A 70 mm chimney tube has to be held on the curved lid of a grill, and this is the piece between them. From the lid's axis, the skin's inner face has a radius of 190.1 mm, and the upright tube's centreline is 108 mm to the rear. The hole in the skin is 1.5 mm larger than the tube all round, and that gap must not leak smoke. The skin also has two M5 screw holes in line with the tube, 14.5 and 54.5 degrees back from the top. When the lid drops open, the tube is jolted sideways with about 30 N, acting 100 mm above the skin. The buyer fits the chimney at home. Quantity is 20,000 a year, in hot smoke.

A plate of 0.8 mm DC01, rolled to the skin's inner radius, lies flat under the lid and covers the gap round the tube. It is 100 mm wide, 15 mm more than the tube on each side, and spans 50 degrees, which takes in both screws. The corners are rounded to 8 mm.

The opening follows the line where the upright tube crosses the curve, with 0.2 mm of play at the tube's sides. It and the two 5.5 mm screw holes are pierced flat before rolling. Its edge is thus square to the sloping plate and stands up to 0.9 mm off the tube at front and rear, so the weld needs filler wire there.

The screws are 130 mm apart, so the jolt pulls on one with 30 × 100 / 130 = 23 N. The longer way from screw to opening is 26 mm. The pull spreads from the screw at about 45 degrees, so some 52 mm of the plate's width bears it, and the stress is 23 × 26 × 6 / (52 × 0.8²) = 108 MPa. That is under DC01's 140 MPa when cold. At some 250 °C in the smoke, though, mild steel keeps only about 70% of its yield, here 98 MPa, so the jolt can bend the hot plate for good. The plate must be 1 mm thick, still rolled to the skin's inner radius, which brings the stress down to 23 × 26 × 6 / (52 × 1²) = 69 MPa.

The plate is welded to the tube before painting, so the buyer has only two screws and their nuts to fit.

The part in CadQuery (millimetres):

```python
"""Chimney flange."""

from math import asin, cos, radians, sin, tan
import cadquery as cq

LID_T = 0.6
SHEET = 0.8
M5_HOLE = 5.5
SIDES = (-1, 1)
BOWL_R = 188
REAR_GAP = 0.5
LID_R = BOWL_R + 2 * SHEET + REAR_GAP + LID_T
CHIMNEY_X = -267
CHIMNEY_ANGLE = -34.5
CHIMNEY_D = 70
CHIMNEY_Y = -(LID_R - LID_T) * sin(radians(CHIMNEY_ANGLE))
FLANGE_W, FLANGE_ARC, FLANGE_BOLT = 100, 25, 20


def polar(r, angle):
    return (r * cos(radians(angle)), r * sin(radians(angle)))


def on_barrel(x, angle, r):
    """A place on a barrel about X, with z pointing outward."""
    return cq.Location((0, 0, 0), (1, 0, 0), angle) * cq.Location((x, 0, r))


CHIMNEY_BOLTS = [on_barrel(CHIMNEY_X, CHIMNEY_ANGLE + k * FLANGE_BOLT, LID_R) for k in SIDES]


def sector(r0, r1, start, end):
    mid = (start + end) / 2
    return (
        cq.Workplane("YZ")
        .moveTo(*polar(r0, start))
        .threePointArc(polar(r0, mid), polar(r0, end))
        .lineTo(*polar(r1, end))
        .threePointArc(polar(r1, mid), polar(r1, start))
        .close()
    )


def chimney_opening(play):
    """Where the upright chimney crosses the curved sheet, to be cut square to it."""
    r, tube = LID_R - LID_T - SHEET / 2, CHIMNEY_D / 2 + play
    rim = [(tube * cos(radians(a)), asin((CHIMNEY_Y + (tube + 0.4) * sin(radians(a))) / r) + radians(CHIMNEY_ANGLE)) for a in range(0, 360, 15)]
    sections = [
        cq.Workplane(cq.Plane(on_barrel(0, CHIMNEY_ANGLE, high)))
        .spline([(x, high * tan(angle)) for x, angle in rim], periodic=True, makeWire=True)
        .val()
        for high in (r - 15, r + 5)
    ]
    return cq.Workplane(obj=cq.Solid.makeLoft(sections))


middle = 90 + CHIMNEY_ANGLE
flange = (
    sector(LID_R - LID_T - SHEET, LID_R - LID_T, middle - FLANGE_ARC, middle + FLANGE_ARC)
    .extrude(FLANGE_W / 2, both=True)
    .edges()
    .filter(lambda e: e.Length() < 2 * SHEET)
    .fillet(8)
    .cut(chimney_opening(0.2))
)
for bolt in CHIMNEY_BOLTS:
    place = cq.Location((-CHIMNEY_X, 0, 0)) * bolt
    flange = flange.cut(cq.Workplane(cq.Plane(place)).circle(M5_HOLE / 2).extrude(5, both=True))

result = flange
```
